- Datum: bend axis of a welding robot's wrist; x towards the torch, z up, y along the axis.
- The part shuts the motor room, whose milled rim lies at y = 86, with a gasket 1 mm thick when squeezed.
- Rim: tangent arcs round circles (x, z, r) (−222, 49, 25), (−280, 8, 80), (−336, 59, 29.5), (−349, −24, 16.1), (−256, −19, 21.2).
- M4 threads, 10 deep, at (−355, 44), (−280, 81), (−208, 54), (−239.5, −18).
- A 60 mm square motor with its plate lies along x from −356 to −248, centred on y = 64.5, z = 0. It may be set 1 mm further out to tighten its belt.
- Behind x = −368 a sleeve of 88 mm outer radius surrounds the x axis and turns with the wrist.
- Weld spatter, dust, IP54; opened for motor changes.
- 800 a year.

The motor's side reaches y = 94.5, which is 8.5 mm beyond the rim, so the cover has to be a dish. A356 stands spatter and knocks, and sand casting gives the dish, its bosses and a rounded edge in one piece. Only the joint face and the underside of the tongue are milled.

The inside is 97.5 mm from the datum. That leaves 3 mm over the motor's flat side, and 2 mm with the motor set fully out. The crown is 4.5 mm thick and the whole cover only 15 mm high, so the wrist stays narrow.

Four counterbored bosses seat the screw heads at y = 94, and M4 × 16 screws then engage 8 mm. A tongue with one 5 mm hole runs back over the sleeve. Its underside is milled to y = 90.5, which clears the sleeve by 2.5 mm.

The model, in FreeCAD:

```python
"""Motor cover."""

import math

import FreeCAD as App
import Part
from FreeCAD import Vector

CLEAR = {3: 3.4, 4: 4.5, 5: 5.5, 6: 6.6, 8: 9, 10: 11, 16: 18}  # ISO 273 medium holes, but for M16, whose medium hole is 17.5


def normals(wheels):
    """The outward normal's angle on each straight run of a line drawn taut, anticlockwise, round circles (x, z, r); r < 0 is a hollow."""
    return [math.atan2(b[1] - a[1], b[0] - a[0]) - math.acos((a[2] - b[2]) / math.dist(a[:2], b[:2])) for a, b in zip(wheels, [*wheels[1:], wheels[0]])]


def outline(wheels, y):
    """That line at height y, as arcs and their tangents."""
    def on(wheel, angle):
        return Vector(wheel[0] + wheel[2] * math.cos(angle), y, wheel[1] + wheel[2] * math.sin(angle))

    runs, edges = normals(wheels), []
    for k, wheel in enumerate(wheels):
        enter, leave = runs[k - 1], runs[k]
        sweep = (leave - enter) % math.tau if wheel[2] > 0 else -((enter - leave) % math.tau)
        edges.append(Part.Arc(on(wheel, enter), on(wheel, enter + sweep / 2), on(wheel, leave)).toShape())
        edges.append(Part.LineSegment(on(wheel, leave), on(wheels[(k + 1) % len(wheels)], leave)).toShape())
    return Part.Wire(edges)


def inset(wheels, by):
    return [(x, z, r - by) for x, z, r in wheels]


def rounded_box(x0, x1, z0, z1, r):
    return [(x1 - r, z1 - r, r), (x0 + r, z1 - r, r), (x0 + r, z0 + r, r), (x1 - r, z0 + r, r)]


def tapered(rows):
    """A solid that runs straight from section to section; rows are (y, circles)."""
    return Part.makeLoft([outline(wheels, y) for y, wheels in rows], True, True)


def drafted(wheels, y0, y1, draft=1.5):
    """A boss along y that narrows from y0 to y1."""
    return tapered([(y0, wheels), (y1, inset(wheels, abs(y1 - y0) * math.tan(math.radians(draft))))])


def evenly(rows, count):
    """Rows of numbers at even steps, on curves that pass through the given rows and never overshoot them."""
    steps = [math.hypot(b[0] - a[0], max(abs(v - u) for u, v in zip(a[1:], b[1:]))) for a, b in zip(rows, rows[1:])]
    rates = [[(v - u) / h for u, v in zip(a, b)] for a, b, h in zip(rows, rows[1:], steps)]
    slopes = [rates[0], *([2 * p * q / (p + q) if p * q > 0 else 0 for p, q in zip(a, b)] for a, b in zip(rates, rates[1:])), rates[-1]]
    out = []
    for i in range(count):
        s, k = i * sum(steps) / (count - 1), 0
        while k < len(steps) - 1 and s > steps[k]:
            s, k = s - steps[k], k + 1
        t, h = s / steps[k], steps[k]
        out.append([(1 + 2 * t) * (1 - t) ** 2 * a + t * (1 - t) ** 2 * h * p + t * t * (3 - 2 * t) * b + t * t * (t - 1) * h * q
                    for a, b, p, q in zip(rows[k], rows[k + 1], slopes[k], slopes[k + 1])])
    return out


def flowing(side, rows, count=8):
    """A smooth solid through rows (y, inset) of the same outline."""
    sections = [outline(inset(side, by), y) for y, by in evenly(rows, count)]
    return Part.makeLoft(sections, True, False, False, 8)


def drill(points, d, y0, y1):
    """Cutters along y for holes at points (x, z)."""
    return [Part.makeCylinder(d / 2, y1 - y0, Vector(x, y0, z), Vector(0, 1, 0)) for x, z in points]


GASKET = 1
STOCK = 3
CHEEK_Y = 86
SLEEVE_END = -368
CHEEK_SIDE = [(-222, 49, 25), (-280, 8, 80), (-336, 59, 29.5), (-349, -24, 16.1), (-256, -19, 21.2)]
CHEEK_ROWS = [(CHEEK_Y + GASKET - STOCK, 0), (93, 0.4), (97.5, 2), (100.5, 6), (102, 13)]  # y, inset
CHEEK_ROOM = [(CHEEK_Y - 6, 4.6), (93, 5), (96, 6.5), (97.5, 10)]
TONGUE = rounded_box(-450, -340, -40, 24, 7)
TONGUE_Y = (90.5, 100)
CHEEK_POINTS = [(-355, 44), (-280, 81), (-208, 54), (-239.5, -18)]
CHEEK_SEAT = 94


def lugs(side, points, r):
    """A lug from each screw out to the nearest stretch of the rim."""
    rim = outline(side, 0)
    ends = [rim.distToShape(Part.Vertex(x, 0, z))[1][0][0] for x, z in points]
    return [[(*point, r), (end.x, end.z, r + 0.5)] for point, end in zip(points, ends)]


CHEEK_FACE = CHEEK_Y + GASKET


def motor_cover_room():
    room = flowing(CHEEK_SIDE, CHEEK_ROOM)
    return room.cut([drafted(lug, 100, CHEEK_Y - 8) for lug in lugs(CHEEK_SIDE, CHEEK_POINTS, 6.3)])


def motor_cover_outside():
    cheek = flowing(CHEEK_SIDE, CHEEK_ROWS)
    tongue = tapered([(CHEEK_ROWS[0][0], inset(TONGUE, -0.2)), (TONGUE_Y[1] - 2, inset(TONGUE, 0.3)), (TONGUE_Y[1], inset(TONGUE, 2))])
    return cheek.fuse(tongue)


cover = motor_cover_outside().cut(motor_cover_room())
cover = cover.cut(Part.makeBox(300, 20, 160, Vector(-470, CHEEK_FACE - 20, -60)))
# the tongue clears the sleeve
cover = cover.cut(Part.makeBox(100, 10, 120, Vector(SLEEVE_END + 1 - 100, TONGUE_Y[0] - 10, -60)))
cover = cover.cut(drill(CHEEK_POINTS, CLEAR[4], CHEEK_FACE - 2, CHEEK_FACE + 16)
                  + drill([(-438, -30)], 5, TONGUE_Y[0] - 2, TONGUE_Y[0] + 12))
cover = cover.cut(drill(CHEEK_POINTS, 8.5, CHEEK_SEAT, 103 + 2))

result = cover
Part.show(result)
```
